A robot's foot slides on a spring inside a tube. We need the slider at the piston's upper end, six a year. Measure upwards from the piston's shoulder, with the foot fully extended.

- The piston is hollow, with a 14 mm bore right through. It offers a neck 17 mm in diameter and 9 high, and a 2 mm dowel that stands out 3.5 mm, 10.8 mm from the axis.
- The surrounding aluminium tube has a 27 mm bore. Side load is about 100 N.
- A coil spring, 18.8 mm inside and 24 mm outside, bears down on the part 13 mm above the shoulder, with 14 to 285 N.
- A fixed square tube, 8 x 8 with 1.4 mm corners, comes down the axis and ends at 35. It must stop the foot turning, at every point of the stroke. The foot's wires leave its end.
- A fixed face at 82 must stop the part after 40 mm of travel.
- Dry running, with no lubricant that holds dust.

Dry sliding against aluminium, with dust about, points to PTFE. The part is turned from rod; only the square hole is milled.

A land 26.84 mm in diameter and 13 mm long runs in the tube with 0.08 mm a side. At 100 N its pressure is 100 / (26.84 × 13) = 0.3 MPa, low enough for so soft a material. The land's upper face seats the spring.

Above it a 17 mm sleeve guides the spring from inside. It ends 42 mm above the shoulder, so it meets the fixed face after exactly 40 mm and serves as the stop. The square hole, 8.3 mm across, fills the sleeve's top 9 mm. With the foot fully out, 7 mm of it still grip the square tube; below it an 11 mm bore leaves room for tube and wires.

The lower bore is 0.06 mm under the neck and is pressed on. A blind hole over the dowel keeps the bush from turning on the piston.

The part in CadQuery (millimetres):

```python
"""Piston bush. Z points down, towards the foot; the piston's shoulder lies at z = 179."""

import math
import cadquery as cq

LEAD = 0.4  # lead-in chamfer of bores, spigots and shaft ends
STROKE = 40  # of the shank's spring
SPIGOT_R, SPIGOT_END = 13.5, 97
PISTON_HEAD = (179, 192)
PISTON_NECK = (8.5, 170)  # carries the bush right under its land: radius, z of its end
RIDER, RIDER_R = (166, PISTON_HEAD[0]), SPIGOT_R - 0.08  # land of the piston's bush, 0.3 MPa at most and 0.6 proud of the head; its end seats the spring
DOWEL, DOWEL_X = (2, 8), -10.8  # keys that bush to the piston
GUIDE = 8
GUIDE_ROUND = 1.4
GUIDE_WAY = GUIDE + 0.3
MANDREL, MANDREL_R = SPIGOT_END + STROKE, (5.5, 8.5)  # the piston's bush guides the spring and ends the stroke
BUSH_SEAT = (PISTON_NECK[0] - 0.03, PISTON_NECK[1] - 0.2)  # it is pressed over the neck: radius, z of the floor
SLIDER = (MANDREL, MANDREL + 9)  # its square hole
SLIDER_TURNED = [
    (3, MANDREL), (MANDREL_R[1], MANDREL, LEAD), (MANDREL_R[1], RIDER[0]), (RIDER_R, RIDER[0], LEAD), (RIDER_R, RIDER[1], LEAD), (BUSH_SEAT[0], RIDER[1], LEAD),
    BUSH_SEAT, (MANDREL_R[0], BUSH_SEAT[1]), (MANDREL_R[0], SLIDER[1]), (3, SLIDER[1])]
RIDER_HOLE = (DOWEL[0] + 0.1, DOWEL[1] / 2)  # diameter, depth; it ends in the drill's point


def chamfered(outline):
    """The corners of an outline, with its chamfers worked out."""
    points = []
    for before, (r, z, *c), after in zip(outline[-1:] + outline, outline, outline[1:] + outline[:1]):
        for other in (before, after) if c else ():
            far = math.dist((r, z), other[:2])
            points.append((r + (other[0] - r) * c[0] / far, z + (other[1] - z) * c[0] / far))
        if not c:
            points.append((r, z))
    return points


window = (
    cq.Workplane("XY", origin=(0, 0, SLIDER[0]))
    .rect(GUIDE_WAY, GUIDE_WAY)
    .extrude(SLIDER[1] - SLIDER[0])
    .edges("|Z")
    .fillet(GUIDE_ROUND)
)

d, depth = RIDER_HOLE
dowel_hole = (
    cq.Workplane("XZ", origin=(DOWEL_X, 0, RIDER[1]))
    .polyline([(0, 0), (d / 2, 0), (d / 2, -depth), (0, -depth - 0.3 * d)])
    .close()
    .revolve(360, (0, 0, 0), (0, 1, 0))
)

bush = (
    cq.Workplane("XZ")
    .polyline(chamfered(SLIDER_TURNED))
    .close()
    .revolve(360, (0, 0, 0), (0, 1, 0))
    .cut(window)
    .cut(dowel_hole)
)

result = bush
```
